Under each levelling dial of a vibration isolation table we need a foot plate that stays still on the bench while the dial turns above it. It carries 91 N. Friction against the dial should stay under 200 N mm, with grease.

Heights are from the plate's underside. The dial is 66 mm across its lobes. Its rim is at 4 mm, its inner web, which takes the load, at 8 mm, and a 21 mm hub comes down to 6.5 mm. Inside the rim it is open to about 56 mm.

A screw journal, 8 mm across, comes down the axis to 1.3 mm and needs centring. A 12 mm clip on it, top face at 3.2 mm, must hold the plate on with 0.3 mm of play.

A rubber sole, 62 mm across and 1 mm thick, is stuck underneath and should stand 0.5 mm proud. 8,000 a year; spills are wiped up with alcohol.

Friction torque grows with radius, so the dial should run on a small ring. The hub needs 21 mm, and the track goes just outside it: 22 mm bore, 27 mm outside, top at 8 mm. With grease that gives 91 N x 0.15 x 12.2 mm = 167 N mm.

The plate is moulded in ABS. Its flange is 67 mm across, just wider than the dial, and 3.5 mm high, which leaves 0.5 mm under the dial's rim.

The clip and screw end need room below. The middle therefore rises as a 37 mm step over a hollow 32 mm across, with a 2.5 mm web between them. The web's underside is at 3.5 mm, which gives the clip its 0.3 mm of play, and its 8.3 mm hole centres the journal. The track loads the web 3.75 mm inside the hollow's edge, which bends it to only about 4 MPa.

A recess 62.5 mm across and 0.5 mm deep locates the sole.

The part in FreeCAD (millimetres):

```python
"""Base. Stands still on the bench; the dial turns on its greased track, and its raised middle hides the lower clip."""

from math import radians, tan
import FreeCAD as App
import Part
from FreeCAD import Vector

WALL = 2.5
DRAFT, BLEND = 1, 0.6
BASE_D, BASE_H = 67, 3.5
PAD_D = 62
PAD_RECESS = 0.5
PAD_PLAY = 0.25
MIDDLE_D, TRACK_D, PIVOT_D = 37, 27, 8.3
DIAL_H = 6.5
DIAL_GAP = 0.5


def lean(height):
    """How far a drafted wall leans over its height."""
    return height * tan(radians(DRAFT))


def edges_at(part, z):
    return [e for e in part.Edges if all(abs(v.Z - z) < 0.001 for v in e.Vertexes)]


def drafted_ring(outer, inner, height):
    ring = Part.makeCone(outer / 2, outer / 2 - lean(height), height)
    ring = ring.cut(Part.makeCone(inner / 2, inner / 2 + lean(height), height))
    return ring.makeFillet(BLEND, edges_at(ring, height))


room = MIDDLE_D - 2 * WALL
base = Part.makeCone(BASE_D / 2, BASE_D / 2 - lean(BASE_H), BASE_H)
middle = Part.makeCone(MIDDLE_D / 2, MIDDLE_D / 2 - lean(WALL), WALL, Vector(0, 0, BASE_H))
track = drafted_ring(TRACK_D, TRACK_D - 2 * WALL, DIAL_GAP + DIAL_H - WALL)
base = base.multiFuse([middle, track.translated(Vector(0, 0, BASE_H))]).removeSplitter()
base = base.cut(Part.makeCone(room / 2, room / 2 - lean(BASE_H), BASE_H)).removeSplitter()
base = base.makeFillet(BLEND, edges_at(base, BASE_H) + edges_at(base, BASE_H + WALL))
base = base.cut(Part.makeCylinder(PAD_D / 2 + PAD_PLAY, PAD_RECESS))
base = base.cut(Part.makeCylinder(PIVOT_D / 2, BASE_H + DIAL_GAP + DIAL_H))

result = base.removeSplitter()
Part.show(result)
```
